Top deck of a six-armed drone's hub, tying the arm roots and carrying electronics. 100 a year. Millimetres from the hub's centre, x along an arm.
- Arm roots, every 60°: 7.9 mm shear sleeves at (140, ±31), ending up to 0.8 mm below the plate's top face, with a 0.3 mm chamfer; M5 bolts at (241, ±31); 5.9 kN inward per arm.
- M5 leg bolts: x ±136.3, ±176.3; y ±105, ±145. M5 posts: (±84, ±50), (±55, ±224).
- M3 from below: radius 68 at 45°, 135°, 225°, 315°; (±30, 128), (±30, 184).
- M3 from above, no nuts: (±25, -151), (±25, -213), (-145, -68), (-207, -68); radius 13.5 round (128, 167) at 90°, 210°, 330°.
- 22 mm grommets: radius 102 on each arm, 90° and 270°; radius 122 at 30°, 150°, 330°; (16, -124).
- 10 mm lead holes: (128, 167), (102, 138), (-62, -204).
- Access below: radius 65 on each arm; all within radius 45.
- Wall inside: 496 across arm faces, 480 across others.

The arms' push settles this plate. Each arm brings 5.9 kN through two sleeves, so each 8 mm hole bears 2.95 kN. With its sleeve at its lowest, the gap above it and its chamfer leave 3 - 0.8 - 0.3 = 1.9 mm of the sheet to bear on. That is 2,950 / (7.9 × 1.9) = 197 MPa, under the 275 MPa yield of 6061-T6.

The outline and openings are laser-cut, which needs no tool at 100 a year. The twelve sleeve holes are then bored on the mill, because their fit decides how evenly the sleeves share the load.

- The M5 holes are 5.5 mm, so only the sleeves locate the plate.
- The units fixed from above get M3 threads in the plate itself: six turns in 3 mm, and no nut to hold underneath.
- A 110 mm opening gives access to the middle. Six 16 mm holes at radius 65 pass a key to the outer screws, and leave 2 mm of metal beside the opening.
- The twelve-sided outline stays 0.3 mm inside the wall, and that gap lets water drain.

CAD program (CadQuery, mm):

```python
"""Upper plate. Its underside is z = 0, 42 above the hub's centre."""

import math
import cadquery as cq

ARM_COUNT = 6
ARM_Z = 900
CLEAR = {3: 3.4, 4: 4.5, 5: 5.5, 6: 6.6, 8: 9}
SHEET_T = 2
ARM_FACE, SIDE_FACE = 250, 242
WALL_BEND = 4
PLATE_T = 3
CLAMP_H = 42
CLAMP_T = 14
PLATE_Z = CLAMP_H + PLATE_T
CLAMP_R = (140, ARM_FACE - SHEET_T - CLAMP_T / 2)
CLAMP_BOLT_Y = 31
SHEAR_D = 8
CARRIER_POSTS = [(i * 84, j * 50) for i in (1, -1) for j in (1, -1)]
POSTS = CARRIER_POSTS + [(i * 55, j * 224) for i in (1, -1) for j in (1, -1)]
ACCESS_D, KEY_HOLE, RISER_D, RISER_R, SIDE_RISER_R = 110, 16, 22, 102, 122  # openings in the upper plate
MAST_AT = (128, 167)
MAST_LEAD_AT = (102, 138)
FOOT_SCREW_R = 13.5
RING_LUG_R = 65
TAB_X = 16
TAB_Y = -124
BOARD_SCREW_R = 68
BOARD_SLOTS = {"packs": 15, "payload": 30, "satellite": 75, "autopilot": 90, "stop": 105, "rangefinder": 150, "radio": 210,
               "converter a": 255, "contactor": 270, "converter b": 285, "sensor": 330}  # degrees round the hub board
CONVERTERS_AT, RADIO_AT, UNIT_SCREW = ((-25, -182), (25, -182)), (-176, -68), 31
TRAY_Y = 156
DAMPER_GRID = (60, 56)
CAMERA_LEAD_AT = (-62, -204)
GROMMET_HOLE = 10
SKID_X = 430
SKID_SLEEVE_D = 50
LEG_Y = 125
SPLAY = 18
SKID_Z = SKID_SLEEVE_D / 2
LEG_TOP = (ARM_Z - PLATE_Z - SKID_Z) / math.cos(math.radians(SPLAY))
SOCKET_SCREWS = [(x, y) for x in (-24, 16) for y in (20, -20)]


def polar(radius, degrees):
    return radius * math.cos(math.radians(degrees)), radius * math.sin(math.radians(degrees))


def turned(x, y, degrees):
    c, s = polar(1, degrees)
    return x * c - y * s, x * s + y * c


def hub_outline(grow):
    """Twelve facets: six short ones square to the arms, six long ones between them."""
    arm, side = ARM_FACE + grow, SIDE_FACE + grow
    half = 2 * side - math.sqrt(3) * arm
    return [turned(arm, s * half, a) for a in ARM_ANGLES for s in (-1, 1)]


ARM_ANGLES = [k * 360 / ARM_COUNT for k in range(ARM_COUNT)]
SHEAR_BOLTS, OUTER_BOLTS = ([turned(r, s * CLAMP_BOLT_Y, a) for a in ARM_ANGLES for s in (1, -1)] for r in CLAMP_R)
SOCKET_X = SKID_X - LEG_TOP * math.sin(math.radians(SPLAY))
SOCKET_BOLTS = [turned(SOCKET_X + x, s * LEG_Y + y, a) for a in (0, 180) for s in (1, -1) for x, y in SOCKET_SCREWS]
RISERS = [polar(RISER_R, a) for a in ARM_ANGLES + [90, 270]] + [polar(SIDE_RISER_R, BOARD_SLOTS[k]) for k in ("rangefinder", "sensor", "payload")] + [(TAB_X, TAB_Y)]
STANDOFFS = [polar(BOARD_SCREW_R, 45 + 90 * k) for k in range(4)]
DAMPERS = [(i * DAMPER_GRID[0] / 2, TRAY_Y + j * DAMPER_GRID[1] / 2) for i in (1, -1) for j in (1, -1)]
UNIT_SCREWS = [(x, y + s * UNIT_SCREW) for x, y in CONVERTERS_AT for s in (1, -1)] + [(RADIO_AT[0] + s * UNIT_SCREW, RADIO_AT[1]) for s in (1, -1)]
FOOT_SCREWS = [polar(FOOT_SCREW_R, 90 + 120 * k) for k in range(3)]


def hub_plate(holes):
    plate = (
        cq.Workplane("XY")
        .polyline(hub_outline(-SHEET_T - 0.3))  # the gap to the wall drains the hub
        .close()
        .extrude(PLATE_T)
        .edges("|Z")
        .fillet(WALL_BEND)
    )
    for d, places in [(CLEAR[5], OUTER_BOLTS + POSTS + SOCKET_BOLTS), (SHEAR_D, SHEAR_BOLTS), *holes]:
        plate = plate.pushPoints(places).circle(d / 2).cutBlind(PLATE_T)
    return plate


holes = [(ACCESS_D, [(0, 0)]), (KEY_HOLE, [polar(RING_LUG_R, a) for a in ARM_ANGLES]), (RISER_D, RISERS), (CLEAR[3], STANDOFFS + DAMPERS),
         (3, UNIT_SCREWS + [(MAST_AT[0] + x, MAST_AT[1] + y) for x, y in FOOT_SCREWS]), (GROMMET_HOLE, [MAST_AT, MAST_LEAD_AT, CAMERA_LEAD_AT])]

result = hub_plate(holes)
```
